This part carries a 1.15 kg transformer on a cabinet's steel panel and earths its core. Measured from the centre, the core's flat steel underside covers 25.5 mm in x and 76.2 mm in y, and the panel has four No. 10 screws (4.8 mm) at x ±25.4 and y ±31.75 mm. A field wire may pull sideways in x with 50 N, 61 mm above the panel. The air is damp, 50,000 are needed a year, and the transformer may take up no more than 85 mm in y.

The screws lie beside the core and within its length, so a flat plate of 65 x 76.2 mm reaches them without bends. Mild steel DC01 welds to the core and carries the earth current. Piercing and blanking in a die suits the volume.

The wire's pull puts about 50 × 61 / 50.8 = 60 N on the two screws of one side. At the core's edge, 12.65 mm away, even 40 mm of the 1.5 mm plate's length would see only 6 × 60 × 12.65 / (40 × 1.5²) = 51 MPa, far below yield.

The slots are 5.1 mm wide, 0.3 mm over the screw, and 9.7 mm long in x to allow for drilling error. A second set of four slots lies 49 mm apart in y, with a 36 x 5.6 mm slot along each side. The narrowest web, 2.15 mm, is still wider than the sheet is thick, as piercing needs. Epoxy varnish after welding keeps off rust. It also insulates, so one mounting slot is masked and left bare round its edge, where the screw's head makes the earth contact.

CAD program (CadQuery, mm):

```python
"""Foot."""

import cadquery as cq

FOOT_WIDTH, FOOT_THICK, FOOT_CORNER = 65, 1.5, 0.8
MOUNT_X, MOUNT_Y, INNER_MOUNT_Y = 50.8, 63.5, 49
MOUNT_SLOT, LONG_SLOT = (9.7, 5.1), (36, 5.6)
CORE_LENGTH = 76.2

foot = (
    cq.Workplane("XY")
    .box(FOOT_WIDTH, CORE_LENGTH, FOOT_THICK, centered=(True, True, False))
    .edges("|Z")
    .fillet(FOOT_CORNER)
)
for span in (MOUNT_Y, INNER_MOUNT_Y):
    foot = (
        foot.faces(">Z")
        .workplane()
        .rarray(MOUNT_X, span, 2, 2)
        .slot2D(*MOUNT_SLOT)
        .cutThruAll()
    )
foot = (
    foot.faces(">Z")
    .workplane()
    .rarray(MOUNT_X, 1, 2, 1)
    .slot2D(*LONG_SLOT, angle=90)
    .cutThruAll()
)

result = foot
```
